Spray drones land on two 19.05 mm skid tubes, and the middle stretch of each needs a cushion that touches the ground before the metal does. Two leg fittings clamp the skid, their facing sides 212 mm apart and their rings 26 mm in diameter. The skid's axis should rest 17 mm above the ground. A full aircraft of 40 kg puts 196 N on each skid, of which this stretch takes about 80 N; touchdowns may come at 1 m/s. Stubble, mud and wash water are normal, and the piece is replaced when worn. Make 600 a year.

A plain foam tube cut to length is enough: it cushions, weighs little and is cheap to renew.

The outside is 34 mm, which sets the skid's axis 17 mm up. The leg fittings' rings reach 13 mm below that axis, so the foam can give 4 mm before metal touches flat ground. Its wall is 7.8 mm.

The bore is 18.4 mm, 0.65 mm under the skid's diameter, so the sleeve grips without glue and can be pulled off once one leg fitting is out of the way. It is 208 mm long, leaving 2 mm at each fitting so that it isn't pinched when pushed into place. The foam's grade, and how much of a 1 m/s landing it absorbs, are to be settled by test.

CAD program (build123d, mm):

```python
"""Middle sleeve."""

from build123d import *

FOAM_D = 34
LEG_Y = 118
TEE_W = 24
FOAM_GAP = 2
FOAM_BORE = 18.4
MID_FOAM_L = 2 * (LEG_Y - TEE_W / 2 - FOAM_GAP)
UP = (Align.CENTER, Align.CENTER, Align.MIN)


def rod(d, start, end, mode=Mode.ADD):
    way = Vector(end) - Vector(start)
    with Locations(Plane(start, z_dir=way)):
        Cylinder(d / 2, way.length, align=UP, mode=mode)


def hole(d, start, end):
    rod(d, start, end, Mode.SUBTRACT)


def span(width):
    return (-width / 2, width / 2)


d = FOAM_D
wall = (FOAM_D - FOAM_BORE) / 2
ends = span(MID_FOAM_L)
holes = ()

with BuildPart() as length:
    with BuildSketch(Plane.YZ.offset(ends[0])):
        Circle(d / 2)
        Circle(d / 2 - wall, mode=Mode.SUBTRACT)
    extrude(amount=ends[1] - ends[0])
    for x, size in holes:
        hole(size, (x, -d, 0), (x, d, 0))

result = length.part
```
